- Keeps splashes and dust out of a motor's rear compartment, under a flat cover that is opened for service.
- Sizes count from the compartment's centre. The cover is an octagon, 124 mm across its upright and level sides, with corners at 62 and 40.8 mm.
- The casting's rim below it has its inner edge 58.5 mm from the centre on those sides, and 69.2 mm on the slanted ones.
- Four M4 screws on a 132 mm circle, at 45°. Round each, the rim widens inward to a boss 12 mm across.
- A steel spacer 7 mm across and 1.6 mm high on each screw sets the gap.
- Air from -20 to 40 °C outside, warmer at the motor; some grease.
- 3,000 a year.

The gap is fixed at 1.6 mm, so the rubber's thickness decides the squeeze. I take 2 mm sheet, which is pressed by 0.4 mm, or 20%. That is enough to follow a painted cover and a machined rim without pushing the cover up between its screws.

NBR stands the grease. At 50 Shore A it yields to four M4 screws.

The outside follows the cover, and the inside follows the rim, so the sealing band is about 3.4 mm wide. At the screws it widens with the bosses. There the 7 mm holes take the spacers and still leave 2.5 mm of rubber toward the inside, so water that creeps along a screw is stopped.

It is flat with no steps, so one stroke of a steel-rule die cuts it from sheet, holes included.

CAD program (build123d, mm):

```python
"""Cover gasket."""

import math
from build123d import *

FRAME = 130
DRAFT = 1.5
SLOPE = math.tan(math.radians(DRAFT))
CAST_R = 2
SHIELD_LENGTH, SHIELD_FLAT, SHIELD_CORNER_R = 21, 42, 5
SHIELD_WALL = 7
COVER_INSET = 3
GASKET_THICKNESS = 2
SPACER_D = 7
COVER_CIRCLE = 132
COVER_BOSS_D = 12


def polar(radius, angle):
    return radius * math.cos(math.radians(angle)), radius * math.sin(math.radians(angle))


def ring_of(radius, count, first):
    return [polar(radius, first + 360 * k / count) for k in range(count)]


COVER_HOLES = ring_of(COVER_CIRCLE / 2, 4, 45)


def outline(corners, plane=Plane.XY):
    """A polygon through (x, y) or (x, y, corner radius)."""
    with BuildSketch(plane) as sketch:
        with BuildLine():
            FilletPolyline(*[corner[:2] for corner in corners], radius=[corner[2] if corner[2:] else 0 for corner in corners], close=True)
        make_face()
    return sketch.sketch


def all_round(quarter):
    """The whole of an outline that is symmetric about both axes."""
    half = quarter + [(-x, y, *r) for x, y, *r in reversed(quarter)]
    return half + [(-x, -y, *r) for x, y, *r in half]


def lean(depth):
    return abs(depth) * SLOPE


def octagon(inset=0):
    """The rear shield's outline, drawn in by inset."""
    half, flat = FRAME / 2 - inset, SHIELD_FLAT - inset * math.tan(math.pi / 8)
    return all_round([(half, flat, SHIELD_CORNER_R), (flat, half, SHIELD_CORNER_R)])


def shield_opening(z=-SHIELD_LENGTH, plane=Plane.XY):
    """The room in the shield at the level z: its walls, and a boss for a cover screw on each slanted one, lean in toward the floor."""
    thicker = (z + SHIELD_LENGTH) * SLOPE
    first, second = octagon(SHIELD_WALL - lean(SHIELD_LENGTH) + thicker)[:2]
    wall, half = (first[0] + first[1]) / math.sqrt(2), COVER_BOSS_D / 2 + thicker
    nose = COVER_CIRCLE / 2 - half
    slanted = [(wall, -half, CAST_R), (nose, -half, half - 1), (nose, half, half - 1), (wall, half, CAST_R)]
    return outline(all_round([first, *[((u - v) / math.sqrt(2), (u + v) / math.sqrt(2), r) for u, v, r in slanted], second]), plane)


with BuildPart() as gasket:
    extrude(outline(octagon(COVER_INSET)), GASKET_THICKNESS, dir=(0, 0, 1))
    extrude(shield_opening(), GASKET_THICKNESS, dir=(0, 0, 1), mode=Mode.SUBTRACT)
    with Locations(*COVER_HOLES):
        Hole(SPACER_D / 2)

result = gasket.part
```
